Grippers bolt to a small turning disc under the wrist of a desktop robot arm. A micro servo above turns it. Heights are from the disc's top face, on the turning axis.

- Servo horn: two arms, 32 mm long overall and 1.5 thick, 6.74 wide at its rounded middle and 4 at the tips. Its upper face is level with the disc's top. Two M2.5 screws hold it at radius 8.
- A small screw, with a head 3.8 mm across, fixes the horn to the servo from below.
- The servo's gear boss hangs 2.5 mm above the disc and reaches out to radius 8.8.
- Gripper: M3 screws from below on a 22 mm circle, at 45 degree steps except in line with the horn. A slot in its top clears the M2.5 nuts.
- Load: 3 N, and 0.16 N m of torque.
- 1,000 a year.

The gripper's screws come from below. A nut above the disc, 2.4 mm high, would pass only 0.1 mm under the gear boss, and would rub on it if the disc tilted by one degree. So the six gripper holes are tapped M3 in the disc itself. That asks for some thickness: 4 mm PVC sheet gives eight turns of thread.

The disc is 32 mm across, as long as the horn, and leaves 3.5 mm outside each thread. The horn lies in a groove 1.5 mm deep, with play on each side of 0.12 mm at the middle and 0.19 mm at the tips. Its arms push on the groove's flanks, so the M2.5 screws only hold it in and needn't carry the torque. Below the groove 2.5 mm of plastic is left.

A 5 mm hole in the middle lets the servo's own screw go in from below, with its head inside the disc and clear of the gripper. The disc is routed, and the threads are tapped in a jig.

CAD program (OpenSCAD, mm):

```openscad
/*
Flange.

The disc's underside is at z = 0, and its top face, the datum for heights, at z = 4.

The tool holes are tapped M3: a tool's screws come from below, as the servo's gear boss leaves too little room for nuts above.
*/

$fn = 96;
eps = 0.01;

FLANGE_T = 4;
M25_CLEAR = 2.7;
MICRO_HORN_T = 1.5;
MICRO_HORN_HUB = 7;
MICRO_HORN_TIP = 4;
MICRO_HORN_R = 30;
HORN_PLAY = 0.1;
FLANGE_D = 32;
FLANGE_HOLE = 3;
FLANGE_HOLE_R = 11;
FLANGE_SCREW_R = 8;
FLANGE_BORE = 5;

function polar(radius, angle, centre = [0, 0]) =
    centre + radius * [cos(angle), sin(angle)];

FLANGE_HOLES = [for (a = [0:45:315]) if (a % 180 != 0) polar(FLANGE_HOLE_R, a)];

// Through holes along z.
module drill(diameter, centres) {
    for (c = centres)
        translate([c[0], c[1], -eps])
            cylinder(d = diameter, h = FLANGE_T + 2 * eps);
}

// Two tapered arms, with the corners at the hub rounded.
module micro_horn_plan(play) {
    hub = MICRO_HORN_HUB / 2 + play;
    tip = MICRO_HORN_TIP / 2 + play;
    end = FLANGE_D / 2 + 10 * play;
    taper = atan((hub - tip) / end);
    centre = [0, hub - MICRO_HORN_R / cos(taper)];
    steps = 8;

    polygon(concat(
        [[end, -tip], [end, tip]],
        [for (i = [0:steps]) polar(MICRO_HORN_R, 90 + taper * (2 * i / steps - 1), centre)],
        [[-end, tip], [-end, -tip]],
        [for (i = [0:steps]) polar(MICRO_HORN_R, 270 + taper * (2 * i / steps - 1), -centre)]
    ));
}

module flange() {
    difference() {
        cylinder(d = FLANGE_D, h = FLANGE_T);
        translate([0, 0, FLANGE_T - MICRO_HORN_T])
            linear_extrude(MICRO_HORN_T + eps)
                micro_horn_plan(HORN_PLAY);
        drill(FLANGE_HOLE, FLANGE_HOLES);
        drill(M25_CLEAR, [[-FLANGE_SCREW_R, 0], [FLANGE_SCREW_R, 0]]);
        drill(FLANGE_BORE, [[0, 0]]);
    }
}

flange();
```
